One long side of a cart's removable cover, taking daily knocks, is needed 200 times a year, the same piece serving both sides when turned half round. From the cart's middle (X along, Y across, heights from the floor) its outer face is at Y 438, runs straight to X ±379, turns 81° at 130 mm radius and joins bowed end walls somewhere on the 60 mm straights beyond; it spans heights 35 to 308 mm, where a bevelled edge strip is welded on. Behind each corner a 68 mm high lens centred at 233 mm, from X ±360 to 33 mm past the curve, needs an 8 mm bonding border, while a bumper rail takes M4 screws at height 47 mm, at X ±350 and 22.5 mm past each curve, and a 4 mm lead with its plug already on passes in at X −324, height 49 mm, through a slit grommet for a 6 mm hole.

The wall is cut flat by laser from 1.5 mm DC01 with all its openings, then its two corners are rolled. Welding and powder coating follow with the rest of the cover.

I end it 45 mm past each curve. The seam then lies on a straight, where two flat edges butt together, 22.5 mm from the bumper screw and 20 mm from the light window.

Each window is 52 mm high with 8 mm corners, the lens less its bonding border. It runs from X 368 to 25 mm past the curve.

Four 4.5 mm holes take the bumper screws. The lead's plug will not pass a 6 mm hole, so a 4.5 mm slot opens that hole to the lower edge and the lead is laid in sideways.

CAD program (CadQuery, mm):

```python
"""Side wall."""

import math
import cadquery as cq

LENGTH = 1100
WIDTH = 900
CLEAR = {3: 3.4, 4: 4.5, 5: 5.5, 6: 6.6, 8: 9, 10: 11}  # ISO 273 medium


def sin(degrees):
    return math.sin(math.radians(degrees))


def cos(degrees):
    return math.cos(math.radians(degrees))


BUMPER_OUT = 12
BUMPER_H = 24
BUMPER_X = 316
RAIL_SHORT = 16
BUMPER_SCREW_X = 350
GROMMET_HOLE = 6
GROMMET_RISE = 2
LEAD_SLOT = 4.5
HALF_L, HALF_W = LENGTH / 2 - BUMPER_OUT, WIDTH / 2 - BUMPER_OUT
SKIRT_Z, SHELL_TOP, SHELL_T = 35, 324, 1.5
CORNER_R, END_ANGLE, END_FLAT, SEAM_AT = 130, 9, 60, 45
BOW_R = (HALF_W - CORNER_R * (1 - sin(END_ANGLE)) - END_FLAT * cos(END_ANGLE)) / sin(END_ANGLE)
SIDE_X = HALF_L - CORNER_R * cos(END_ANGLE) - END_FLAT * sin(END_ANGLE) - BOW_R * (1 - cos(END_ANGLE))
BEVEL_W = 20
BEVEL_RUN = BEVEL_W * cos(45)
WALL_TOP = SHELL_TOP - SHELL_T - BEVEL_RUN
BUMPER_Z = SKIRT_Z + BUMPER_H / 2
LIGHT_X, LIGHT_PAST, LIGHT_Z, LIGHT_H, LIGHT_R = 368, 25, 233, 52, 8


def beside(off, angle, past=0):
    """The x and y at an angle round the corner, or past it along the end flat."""
    radius = CORNER_R + off
    return (SIDE_X + radius * cos(angle) + past * sin(angle),
            HALF_W - CORNER_R + radius * sin(angle) - past * cos(angle))


def wall_patch(start, past, inner, outer, z, high):
    """A slab that follows the shell's outline round the corner, centred on height z."""
    middle = (90 + END_ANGLE) / 2
    return (
        cq.Workplane("XY", origin=(0, 0, z - high / 2))
        .moveTo(start, HALF_W + outer)
        .lineTo(*beside(outer, 90))
        .threePointArc(beside(outer, middle), beside(outer, END_ANGLE))
        .lineTo(*beside(outer, END_ANGLE, past))
        .lineTo(*beside(inner, END_ANGLE, past))
        .lineTo(*beside(inner, END_ANGLE))
        .threePointArc(beside(inner, middle), beside(inner, 90))
        .lineTo(start, HALF_W + inner)
        .close()
        .extrude(high)
    )


# Half of the wall, with its light window
light = wall_patch(LIGHT_X, LIGHT_PAST, -3, 2, LIGHT_Z, LIGHT_H)
light = light.edges().filter(lambda e: abs(e.Length() - 5) < 0.01).fillet(LIGHT_R)
wall = wall_patch(0, SEAM_AT, -SHELL_T, 0, (SKIRT_Z + WALL_TOP) / 2, WALL_TOP - SKIRT_Z).cut(light)

# Bumper screws, one on the side and one on the end flat
for (x, y), angle in [((BUMPER_SCREW_X, HALF_W), 90), (beside(0, END_ANGLE, SEAM_AT / 2), END_ANGLE)]:
    plane = cq.Plane(origin=(x, y, BUMPER_Z), xDir=(0, 0, 1), normal=(cos(angle), sin(angle), 0))
    wall = wall.cut(cq.Workplane(plane).circle(CLEAR[4] / 2).extrude(3, both=True))

wall = wall.mirror("YZ", union=True)

# Grommet hole for the bumper's lead, with a slot down to the skirt's edge
lead = cq.Workplane("XZ", origin=(-(BUMPER_X + RAIL_SHORT / 2), HALF_W, BUMPER_Z + GROMMET_RISE))
wall = wall.cut(lead.circle(GROMMET_HOLE / 2).extrude(3, both=True))
wall = wall.cut(lead.center(0, -BUMPER_H / 2).rect(LEAD_SLOT, BUMPER_H).extrude(2 * SHELL_T, both=True))

result = wall
```
